In a 6 A, 6 kA breaker this piece links the trip coil to the contact and leads the arc away into the splitter plates. Datum: the centre of the contact tip's underside; y to the rear, z up, all centred on the case's middle plane.

- Contact tip: silver alloy, 4 × 4 × 1.5 mm, brazed on at the datum, facing up. The moving arm lands on it with about 4 N; in the arm the current flows rearward.
- Coil lead: 1.12 mm copper wire, upright, axis at y -5.1, from z -6.4 to -2.0, to be welded on.
- Splitter plates: 11 mm wide, from z -25.1 to -9.1. The first one's front face is at y 1.0, and a gap of 1 to 1.5 mm must stay before it.
- The case holds the piece by its edges; its side walls stand 15 mm apart.

The arc must find an unbroken path from tip to plates. Quantity: 2,000,000 a year.

One strip can be lead, contact seat and arc runner, with no joint for the arc to stick at. I bend it from copper 1 mm thick and 5 mm wide in a progressive die; 5 mm² carries 6 A with hardly any heat, and 5 mm seats the 4 mm tip.

A short leg at the front lies flat against the coil's lead for the weld. The strip then runs rearward under the tip. Current flows forward here, against that in the arm above, and this loop pushes the arc to the rear.

There the strip turns down at y 4.3, slants forward again and drops in front of the plates to z -20.6. Its face stands 1.1 mm before the first plate. Every bend has a 1 mm inside radius, one thickness, so the copper doesn't crack and the arc's foot meets no sharp corner.

The part in FreeCAD (millimetres):

```python
"""Fixed contact. X runs to the rear and Y up; the datum, under the tip's centre, is at (-22.8, 44.6, 0)."""

import math

import FreeCAD as App
import Part
from FreeCAD import Vector

PLAY = 0.1
COIL_Y = -34.6
COIL_WIRE = 1.12
WIRE_PITCH = 1.2
COIL_LAYERS = 3
BOBBIN_R = 3.6
COIL_R = BOBBIN_R + PLAY + COIL_LAYERS * WIRE_PITCH
FINISH_R = COIL_R - WIRE_PITCH / 2
WELD_Y = COIL_Y + FINISH_R + COIL_WIRE / 2 + 0.5
FIXED_CONTACT = ([(WELD_Y, 39), (WELD_Y, 44.1), (-18.5, 44.1), (-18.5, 40), (-23.4, 36), (-23.4, 24)], 1, 5, 1)


def left(direction):
    return Vector(0, 0, 1).cross(direction).normalize()


def side(points, radius, offset):
    """Edges of the rounded centre line, moved to its left by offset."""
    edges = []
    start = points[0] + left(points[1] - points[0]) * offset
    for before, corner, after in zip(points, points[1:], points[2:]):
        u = (corner - before).normalize()
        v = (after - corner).normalize()
        half = u.getAngle(v) / 2
        setback = radius * math.tan(half)
        inward = (v - u).normalize()
        arc_start = corner - u * setback + left(u) * offset
        arc_mid = corner + inward * (radius / math.cos(half) - radius) + left(u + v) * offset
        arc_end = corner + v * setback + left(v) * offset
        edges.append(Part.LineSegment(start, arc_start).toShape())
        edges.append(Part.Arc(arc_start, arc_mid, arc_end).toShape())
        start = arc_end
    end = points[-1] + left(points[-1] - points[-2]) * offset
    edges.append(Part.LineSegment(start, end).toShape())
    return edges


def strip(points, thickness, width, radius):
    path = [Vector(x, y, -width / 2) for x, y in points]
    side_a = side(path, radius + thickness / 2, thickness / 2)
    side_b = side(path, radius + thickness / 2, -thickness / 2)
    start_cap = Part.LineSegment(side_b[0].Vertexes[0].Point, side_a[0].Vertexes[0].Point).toShape()
    end_cap = Part.LineSegment(side_a[-1].Vertexes[-1].Point, side_b[-1].Vertexes[-1].Point).toShape()
    outline = Part.Wire(side_a + [end_cap] + side_b[::-1] + [start_cap])
    return Part.Face(outline).extrude(Vector(0, 0, width))


result = strip(*FIXED_CONTACT)
Part.show(result)
```
